- Keeps a toothed belt from running off the side of a small steel pulley. Each pulley has one on either side.
- Two kinds of pulley use it. On both, a round step of 14.055 mm beside the teeth carries it; the shortest step is 2 mm long.
- Datum: the pulley's axis and the side face of its teeth.
- The belts' backs run at 30.4 and 18.4 mm diameter.
- One pulley turns in a bore of 41 and can be shifted 2 mm either way for tension. On the other, a bearing begins 3 mm from the teeth, and its fixed housing, 30 mm across, begins 2.5 mm from them.
- Load: a few newtons sideways from the belt. Up to 3,400 rpm.
- 2,400 a year.

One ring for both pulleys must suit the larger belt. At 32 mm across it stands 0.8 mm above that belt's back. In the 41 mm bore it keeps 2.5 mm even when the pulley is shifted fully.

A thickness of 1.5 mm fits the 2 mm step and stays 1.5 mm off the bearing and 1 mm off its housing. The outer edge facing the belt has a 0.8 mm chamfer, so a belt that wanders is led back instead of being cut. The bore has a 0.3 mm lead-in on the same side, which goes on first.

The 14 mm bore is pressed on with 0.055 mm of interference, so no screws or rolled edge are needed. That brings the aluminium at the bore to about its yield point. It still grips, but a flange that has been pulled off is replaced. The ring is turned and parted from 6061 bar, then tumbled.

The model, in build123d:

```python
"""Small pulley flange."""

from collections import namedtuple
from build123d import *

Flange = namedtuple("Flange", "bore outside press")
FLANGE_T = 1.5
SMALL_FLANGE = Flange(14, 32, 0.055)
LARGE_FLANGE = Flange(28, 40, 0.07)


def chamfered(profile):
    """The corners of a profile; a third number chamfers that corner."""
    out = []
    for k, (r, z, *size) in enumerate(profile):
        here = Vector(r, z)
        cuts = [here + (Vector(*profile[j % len(profile)][:2]) - here).normalized() * size[0] for j in (k - 1, k + 1)] if size else [here]
        out += [(p.X, p.Y) for p in cuts]
    return out


def outline(corners):
    """A polygon; a third number rounds that corner."""
    with BuildSketch() as sketch:
        with BuildLine():
            Polyline([c[:2] for c in corners], close=True)
        make_face()
        for x, y, *radius in corners:
            if radius:
                fillet(sketch.vertices().sort_by_distance((x, y, 0))[0], radius[0])
    face = sketch.face()
    return face if face.normal_at().Z > 0 else -face


def ring_profile(bore_d, outside, height, edge=0.3):
    return [(bore_d / 2, 0, 0.3), (outside / 2, 0, edge), (outside / 2, height), (bore_d / 2, height)]


SMALL_FLANGE_PROFILE, LARGE_FLANGE_PROFILE = [ring_profile(flange.bore, flange.outside, FLANGE_T, 0.8) for flange in (SMALL_FLANGE, LARGE_FLANGE)]
profile = SMALL_FLANGE_PROFILE

with BuildPart() as part:
    revolve(Plane.XZ * outline(chamfered(profile)), Axis.Z)

result = part.part
```
